- Job: inside the base of an egg printer, keep water and egg that drip through the lid at x = 54 and further left from reaching electrics that start at x = 142 on the same floor.
- Datum: x to the right from the machine's middle, y back from the deck's front edge, z up from the floor.
- Floor: 1.2 mm galvanised sheet, flat from y = -41.1 to 420.1, with upturned rims just beyond. It has 3.4 mm holes at x = 136, y = -15, 190 and 375, reached from below.
- The housing's front panel leans back at 47° from horizontal; its inside passes y = -44 at z = 19.
- Screw tips of a belt drive hang down to z = 38.8 above this line.
- Room: x = 125 to 142, but only to x = 130.7 behind y = 410 from about z = 30 up, where earth terminals stand on the housing's rear wall.
- Load: splashes and its own weight. Damp air, sanitiser.
- 300 a year.

The barrier has to run from rim to rim and stay under the drive's screws. A folded angle does this in one piece. I cut it from the floor's own 1.2 mm galvanised sheet, so it needs no extra stock.

It is 461.2 mm long and 35.8 mm high, which leaves 3 mm under the screw tips. The upright stands at x = 127, and the foot turns toward the electrics, ending at x = 141. The wet side is therefore a plain face with no ledge to hold egg.

The front top corner is cut back at the front panel's angle and clears its inside by about 2 mm. Three clinch nuts in the foot take screws from below, so nobody has to reach a nut beside the supply. The foot is bedded in silicone, which also fills the small gaps at the rims.

The part in CadQuery (millimetres):

```python
"""Splash wall. An angle from rim to rim of the pan, bedded in silicone: what runs through the deck's slots stays on its left.
Here x = 0 is the upright's left face, which stands at x = 127 from the machine's middle; y and z are the brief's."""

import math
import cadquery as cq

SHEET = 1.5
CLINCH_HOLE = 4.2  # M3
DEPTH = 425
DECK = 78
FOOT_HEIGHT, KNEE, NOSE = 8, 28, 46
SLOPE = math.atan2(DECK - KNEE, NOSE)
PAN_SHEET = 1.2
PAN_PLAY = 1
PAN_TOP = FOOT_HEIGHT + PAN_SHEET
LEDGE_SCREW = 9
SPLASH_TOP = 45
SPLASH_FOOT = 14
SPLASH_SCREW_YS = (-15, 190, 375)

PAN_YS = (SHEET + PAN_PLAY - NOSE, DEPTH - SHEET - PAN_PLAY)
PAN_FLAT_YS = (PAN_YS[0] + 2 * PAN_SHEET, PAN_YS[1] - 2 * PAN_SHEET)

t, (front, rear), high = PAN_SHEET, PAN_FLAT_YS, SPLASH_TOP - PAN_TOP
diagonal = math.sqrt(0.5)

# The foot and its bend
foot = (
    cq.Workplane("XZ", origin=(0, rear, 0))
    .moveTo(2 * t, 0)
    .lineTo(SPLASH_FOOT, 0)
    .lineTo(SPLASH_FOOT, t)
    .lineTo(2 * t, t)
    .threePointArc((2 * t - t * diagonal, 2 * t - t * diagonal), (t, 2 * t))
    .lineTo(0, 2 * t)
    .threePointArc((2 * t - 2 * t * diagonal, 2 * t - 2 * t * diagonal), (2 * t, 0))
    .close()
    .extrude(rear - front)
)

# The upright, its upper corners rounded
upright = (
    cq.Workplane("YZ")
    .polyline([
        (front, 2 * t),
        (rear, 2 * t),
        (rear, high),
        (front + (SPLASH_TOP - KNEE) / math.tan(SLOPE), high),
        (front, KNEE - PAN_TOP),
    ])
    .close()
    .extrude(t)
    .edges("|X")
    .edges("not <Z")
    .fillet(3)
)

screw_holes = (
    cq.Workplane("XY")
    .pushPoints([(LEDGE_SCREW, y) for y in SPLASH_SCREW_YS])
    .circle(CLINCH_HOLE / 2)
    .extrude(t)
)

result = foot.union(upright).cut(screw_holes)
```
